An upright brass air tube passes through the roof of our vacuum pump's oil case. It needs a flange that holds it down, stops it turning and presses a rubber gasket onto the roof.

Take the tube's axis as datum. The tube is 14 mm in diameter up to a shoulder, 0.8 mm above the roof, and 11.9 mm above that. The flange sits on the shoulder and is to be silver-brazed there. The roof has a 14.5 mm opening for the tube and two M3 threads, 14 mm to either side of the axis. The gasket fills the 0.8 mm gap and takes its outline from your part.

An 18 mm knob turns on the tube, 4.2 mm above the shoulder. Allow 0.5 N·m from the user's fingers; vacuum also pulls the tube down with 11 N. The flange is in plain view on top of the pump, and oil mist lies under the gasket. Make it for 3,000 pumps a year, one in each.

The flange is a separate plate because turning it in one piece with the 14 mm tube would mean cutting most of a 42 mm bar to chips. It is laser-cut from 2.5 mm brass, tumbled, brazed to the tube and then nickel-plated together with it.

The 12.1 mm hole leaves 0.1 mm all round the tube for the solder to run into, and the tube's shoulder sets the height. The joint has π × 12 × 2.5 = 94 mm². With 0.5 N·m on the knob it sees 500 / (6 × 94) = 0.9 MPa.

The outline is 24 × 40 mm with 8 mm corners. Its width leaves almost 5 mm of gasket land beside the roof's opening, and its length leaves 4.3 mm of metal beyond each 3.4 mm screw hole. Each screw takes 0.5 / 0.028 = 18 N from the knob.

At 2.5 mm thick, the plate ends 1.7 mm below the knob, which therefore turns without rubbing.

CAD program (CadQuery, mm):

```python
"""Ballast flange."""

import cadquery as cq

CLEAR = {3: 3.4, 4: 4.5, 5: 5.5, 6: 6.6}
TUBE_FIT = 12
OVAL, OVAL_T, OVAL_SCREWS = [(12, -20, 8), (12, 20, 8), (-12, 20, 8), (-12, -20, 8)], 2.5, [(0, -14), (0, 14)]  # corners and their radii


def rounded(corners, t):
    """A plate with an outline of corners (x, y, radius)."""
    plate = cq.Workplane("XY").polyline([corner[:2] for corner in corners]).close().extrude(t)
    for x, y, r in corners:
        plate = plate.edges(cq.selectors.NearestToPointSelector((x, y, t / 2))).fillet(r)
    return plate


hole = TUBE_FIT + 0.1
t = OVAL_T

result = (
    rounded(OVAL, t)
    .faces(">Z")
    .workplane(origin=(0, 0, t))
    .hole(hole)
    .pushPoints(OVAL_SCREWS)
    .hole(CLEAR[3])
)
```
